The water duct of our pool cleaner ends in a flat deck, and a screwed cover closes it. Design the seal between them, for pool water at 1.03 bar.

Take the centre of the duct's opening as datum, x rearward. The opening is 30 mm along x and 29 across. The cover's edges stand at x = −17.9 and +18.5. Its underside has a recess 57 wide across, which leaves exactly 1.2 mm over the deck when the cover is screwed home on solid stops. Beside the duct, deck and cover are hollow: the seal is backed there only by the duct's walls, 2.6 mm thick in the deck and 2.4 in the cover, and by bosses 10 mm across at the pilots, tied to these walls. Four round pilots, 7.0 in diameter at the foot, rise from the deck at x = −8 and +8.5, 21.5 to each side; the cover's screws run through them.

Dealers will lift the cover now and then, so the seal must stay in place while the cover is lowered. We need 20,000 a year.

The stops fix the gap at 1.2 mm, so thickness sets the squeeze. Sheet of 1.5 mm is pressed by 0.3 mm, or 20 %, however hard the screws are turned. EPDM bears chlorinated water, and a flat shape can be cut from sheet with a steel-rule die, without a mould.

The outline is 36.5 × 56 mm, which leaves 0.5 mm to the recess on each side. The opening matches the duct, so no edge hangs in the flow. The land is 3 mm wide in front, 3.5 behind, and 3.5 between the opening and the holes. The cover presses 2.9 mm of it in front. Beside the duct, between the bosses, the cover's wall presses a strip of only 2.4 mm, the narrowest place of the seal. It is enough: even a soft rubber with a modulus of 2 MPa, pressed by 20 %, bears on it with 0.4 MPa, against 0.103 MPa of water.

Four 7 mm holes fit over the pilots. They locate the gasket and hold it while the cover comes down. The corners have a radius of 0.5 mm.

CAD program (OpenSCAD, mm):

```openscad
// Feed gasket, lying on the deck at z = 0. x counts from the front axle: the centre of the duct's opening is at x = 75.5.

$fn = 96;

FEED_REAR = 94;
DUCT_HALF = 14.5;
DUCT_FRONT = 60.5;
DUCT_REAR = 90.5;
COVER_SCREWS = [[67.5, 21.5], [84, 21.5]];
COVER_PILOT = 6.8;
GASKET_T = 1.5;
GASKET_FRONT = DUCT_FRONT - 3;
GASKET_HALF = 28;
GASKET_R = 0.5;

module rounded_outline(x0, x1, half) {
    offset(r = GASKET_R)
        offset(delta = -GASKET_R)
            translate([x0, -half])
                square([x1 - x0, 2 * half]);
}

module gasket() {
    linear_extrude(height = GASKET_T)
        difference() {
            rounded_outline(GASKET_FRONT, FEED_REAR, GASKET_HALF);
            rounded_outline(DUCT_FRONT, DUCT_REAR, DUCT_HALF);
            for (place = COVER_SCREWS, side = [-1, 1])
                translate([place[0], side * place[1]])
                    circle(r = COVER_PILOT / 2 + 0.1);
        }
}

gasket();
```
